- This part carries a worm reducer and its upright motor at the edge of a gantry's carriage.
- Datum: the point below the middle of the reducer's output shaft. x runs along the shaft away from the ram; y runs toward the carriage plate.
- Reducer: flat base, four M8 threads at x = ±38 mm, y = -90 and +46 mm.
- Carriage plate: upright, 20 mm thick, front face at y = 45 mm, ending at x = -53 mm.
- A steel back plate, 10 mm thick, stands under the shelf against that face, from x = -213 to -53 mm. Ribs can be added below.
- Load: 17 kg, and 140 N m of reaction torque about the shaft.
- A flexible coupling accepts small errors of height and angle.
- 60 a year.

The rear pair of threads is the difficulty. They lie at y = 46 mm, 1 mm behind the carriage plate's front face. A straight-edged shelf would stop short of them. So the shelf steps round the plate's edge with a 2 mm gap and runs back to y = 63 mm, which puts 17 mm of metal behind the screws' centres.

The torque acts across the two rows of screws, 136 mm apart: 140 / 0.136 is about 1,030 N a row, or 515 N a screw. M8 carries that easily. The plate is 10 mm S235, which welds to the back plate and ribs below.

It is laser-cut in one outline, 280 x 177 mm, with four 9 mm holes. The coupling forgives what welding does to the height, so the top isn't milled. The front corner on the ram's side is cut off at a slant.

The model, in build123d:

```python
"""Reducer shelf."""

from build123d import *

X, Y, Z = Vector(1, 0, 0), Vector(0, 1, 0), Vector(0, 0, 1)
CUT = Mode.SUBTRACT
CLEAR = {4: 4.5, 5: 5.5, 6: 6.6, 8: 9, 10: 11, 12: 13.5, 16: 17.5}  # ISO 273 clearance holes
BLOCK = {15: (24, 4.3, 47, 32, 8.9, 61.4, 39.4), 20: (30, 4.6, 44, 44, 8, 77.5, 50.5), 25: (36, 5.5, 70, 47, 14, 84, 58)}  # height, gap, width, body, flange, length, steel length
TUBE = 160
HALF = TUBE / 2
PAD_T = 10
PAD_Y = -HALF - PAD_T
PLATE_X = (1270, 1800)
PLATE_T = 20
PLATE_BACK = PAD_Y - BLOCK[25][0]
PLATE_FRONT = PLATE_BACK - PLATE_T
HOUSING_AXIS, SHIM_T = 44, 1  # together, the way from the carriage plate's front face to the output shaft's axis
Z_DRIVE_Y = PLATE_FRONT - SHIM_T - HOUSING_AXIS
WORM_X = 1853
WORM_FEET = [(x, y) for x in (-38, 38) for y in (-90, 46)]
SEAT_BRACKET_X = (1640, 1800)
SEAT_BRACKET_T = 10
WORM_SHELF = (1920, -305, -128)


def at(x, y, z, up=Z, along=None):
    """A place whose z points up and whose x points along."""
    return Plane((x, y, z), x_dir=along or (Y if up.X else X), z_dir=up).location


def rod(d, z0, z1, *places, mode=Mode.ADD):
    """A cylinder from z0 to z1 on the axis of each place."""
    with Locations(*[p * Pos(0, 0, (z0 + z1) / 2) for p in places or [Pos()]]):
        Cylinder(d / 2, abs(z1 - z0), mode=mode)


def outline(corners):
    """A polygon; a third number rounds that corner."""
    with BuildSketch() as shape:
        Polygon(*[c[:2] for c in corners], align=None)
        for c in corners:
            if len(c) > 2:
                fillet(shape.vertices().sort_by_distance((c[0], c[1], 0))[0], c[2])
    return shape.sketch


def prism(plane, corners, a, b, mode=Mode.ADD):
    extrude(plane.offset(a) * outline(corners), b - a, dir=plane.z_dir, mode=mode)


def on_top(z, spots):
    return [at(x, y, z) for x, y in spots]


def holes(places, d, depth):
    rod(d, -depth, 0, *places, mode=CUT)


x0, (x1, y0, y1), t = SEAT_BRACKET_X[0], WORM_SHELF, SEAT_BRACKET_T
corners = [(x0, PLATE_FRONT), (x0, y0 + 80), (x0 + 60, y0), (x1, y0, 8), (x1, y1, 8), (PLATE_X[1] + 2, y1), (PLATE_X[1] + 2, PLATE_FRONT)]
with BuildPart() as shelf:
    prism(Plane.XY, [(x - WORM_X, y - Z_DRIVE_Y, *r) for x, y, *r in corners], 0, t)
    holes(on_top(t, WORM_FEET), CLEAR[8], t)

result = shelf.part
```
